Switching noise from a servo motor's phase leads must not reach its encoder, little more than a millimetre away. We need an earthed barrier between them, 30,000 a year.

Datum: the rear bracket's bare metal face, measuring rearward, and the motor axis (x, y); all in mm.
- Leads: in a plastic duct from the bracket to 18.4. The duct's flat back is at x = 14.9, from y = -5.05 to 4.05.
- Duct head: begins at 18.4, runs from y = -8.9 to 4.9, holds the power sockets, and reaches in to x = 13.3. The three phase sockets lie from y = -4.5 to 3.5, the earth socket from -7.5 to -5.5.
- Encoder: round on this side, 14.54 radius at most. Its main board's rear face is at 16.
- Earth and fixing: one M2 screw at (15.8, 8.6) clamps the duct's foot, with a 4.4 wide eye, to the bracket. The barrier may go under that foot.

It sits in air of about 80 °C, inside the cover, and carries no load.

Between duct and encoder there is 14.9 - 14.54 = 0.36 mm, so the barrier has to be thin sheet. Brass of 0.2 mm leaves 0.16 mm; it bends easily, and tin keeps the earth contact clean.

The web lies against the duct's back and is 11.8 mm wide, from y = -6 to 5.8, so it overlaps the duct at both sides. At 18.4 mm it turns inward as a 3.2 mm flange, which covers the duct's head from y = -6 on and stands between the three phase sockets and the main board. The 2.9 mm of the head that it leaves bare hold no phase.

At the bracket, a strap 1.6 mm wide bends outward into a tab with a 2.2 mm hole. The duct's screw clamps it to bare metal, so earthing needs no part of its own. The web stops 0.8 mm short of the bracket, which leaves the strap free to bend.

It is blanked in a die and bent on a multi-slide, with inside radii of 0.2 mm.

The model, in CadQuery:

```python
"""Screen. Earthed on the bracket's bare face, it stands between the phase leads and the encoder; its bends have a radius of one thickness.

The origin lies at the motor's x = 20.3, y = -2, and 23.8 behind the bracket's face. Here x runs along the motor's y, z along the motor's x, and y toward the bracket."""

import math

import cadquery as cq

REAR_L = 32
Z_BRACKET = REAR_L
M2_HOLE = 2.2
OUTLET_Y, OUTLET_Z, PAD_X = -2, 8.2, 20.3
DUCT_BACK = -5.4
DUCT_HEAD_Y = (-5.7, 5.4)
DUCT_SCREW = (15.8, 8.6)
DUCT_EYE_D = 4.4
SCREEN_T, SCREEN_X, SCREEN_STRAP, SCREEN_RELIEF, SCREEN_FLANGE = 0.2, (-4, 7.8), 1.6, 0.4, 3.2
DUCT_END = Z_BRACKET - OUTLET_Z - SCREEN_T
DUCT_EYE = DUCT_SCREW[1] - OUTLET_Y, DUCT_SCREW[0] - PAD_X  # the duct screw's x and z from this program's origin


def screen_tab():
    """The screen's tab under the duct's foot, from the end of its bend."""
    return (
        cq.Workplane("XZ", origin=(0, DUCT_END, 0))
        .moveTo(SCREEN_X[1] - SCREEN_STRAP, DUCT_BACK + SCREEN_T)
        .rect(DUCT_EYE[0] - SCREEN_X[1] + SCREEN_STRAP, DUCT_EYE[1] + DUCT_EYE_D / 2 - DUCT_BACK - SCREEN_T, centered=False)
        .extrude(-SCREEN_T)
        .moveTo(*DUCT_EYE)
        .circle(DUCT_EYE_D / 2)
        .extrude(-SCREEN_T)
        .moveTo(*DUCT_EYE)
        .circle(M2_HOLE / 2)
        .cutBlind(-SCREEN_T)
    )


(left, right), t, low, end = SCREEN_X, SCREEN_T, DUCT_HEAD_Y[1], DUCT_END - SCREEN_T

# web and flange
web = (
    cq.Workplane("YZ", origin=(left, 0, 0))
    .moveTo(end - SCREEN_RELIEF, DUCT_BACK)
    .lineTo(low + 2 * t, DUCT_BACK)
    .tangentArcPoint((-2 * t, -2 * t))
    .lineTo(low, DUCT_BACK - SCREEN_FLANGE)
    .lineTo(low + t, DUCT_BACK - SCREEN_FLANGE)
    .lineTo(low + t, DUCT_BACK - 2 * t)
    .tangentArcPoint((t, t))
    .lineTo(end - SCREEN_RELIEF, DUCT_BACK - t)
    .close()
    .extrude(right - left)
)

# strap
c = math.sqrt(0.5)
strap = (
    cq.Workplane("YZ", origin=(right - SCREEN_STRAP, 0, 0))
    .moveTo(end - SCREEN_RELIEF, DUCT_BACK - t)
    .lineTo(end, DUCT_BACK - t)
    .threePointArc((end + 2 * t * c, DUCT_BACK + t - 2 * t * c), (end + 2 * t, DUCT_BACK + t))
    .lineTo(end + t, DUCT_BACK + t)
    .threePointArc((end + t * c, DUCT_BACK + t - t * c), (end, DUCT_BACK))
    .lineTo(end - SCREEN_RELIEF, DUCT_BACK)
    .close()
    .extrude(SCREEN_STRAP)
)

result = web.union(strap).union(screen_tab())
```
